An overload clutch in a prosthetic hand lets a toothed ring turn when the fingers are forced. A wave spring presses on the ring, and your part goes between the two. It sets the torque at which the clutch gives way, and gives the ring a smooth face to turn on.

Zero is the ring's flat rear face, which runs from 17.6 mm in diameter, where the gaps between its teeth end, to 20.2 mm. The spring's other end rests on a lid at 1.8 mm. Both sit in a 20.7 mm bore. The spring is 17.7 by 20.5 mm, with three waves, a free height of 2.8 mm and 32 N per mm. A disc of 14.5 mm turns inside it.

The clutch should give way at 370 N mm. Each 0.1 mm of spring travel changes that by 6%, and springs and friction scatter it by about 12% either way. It runs in lithium grease. We build 1,000 hands a year.

Setting a torque after assembly calls for a part that comes in steps. This is a flat ring from a set of 0.1 to 0.5 mm, and the fitter changes it until the clutch gives way at 370 N mm. Two steps either way from the middle make 12%, which covers the scatter.

The ring drawn is the middle one, 0.3 mm. It leaves the spring 1.5 mm, so it presses with (2.8 − 1.5) × 32 = 42 N.

The outline follows the spring, 20.5 by 17.7 mm. That supports every crest, leaves 0.1 mm all round in the bore and stays clear of the disc inside. The spring touches at only three crests, and the clutch ring slides on the other face, so soft strip would dent and score. Hard stainless 301 strip is used, laser-cut, because strip already has the even thickness that the setting relies on.

The part in FreeCAD (millimetres):

```python
"""Clutch shim. It sets the clutch, and the clutch ring turns on it and not on the spring's crests."""

import FreeCAD as App
import Part
from FreeCAD import Vector

CLUTCH_SHIM_T = 0.3  # picked from 0.1 to 0.5 until the clutch breaks out at 370 N mm on the bench; each 0.1 gives 6%
CLUTCH_SPRING_D = 20.5
CLUTCH_SPRING_BORE = 17.7
d = CLUTCH_SPRING_D
bore = CLUTCH_SPRING_BORE
thickness = CLUTCH_SHIM_T

ring = Part.makeCylinder(d / 2, thickness).cut(Part.makeCylinder(bore / 2, thickness))

result = ring
Part.show(result)
```
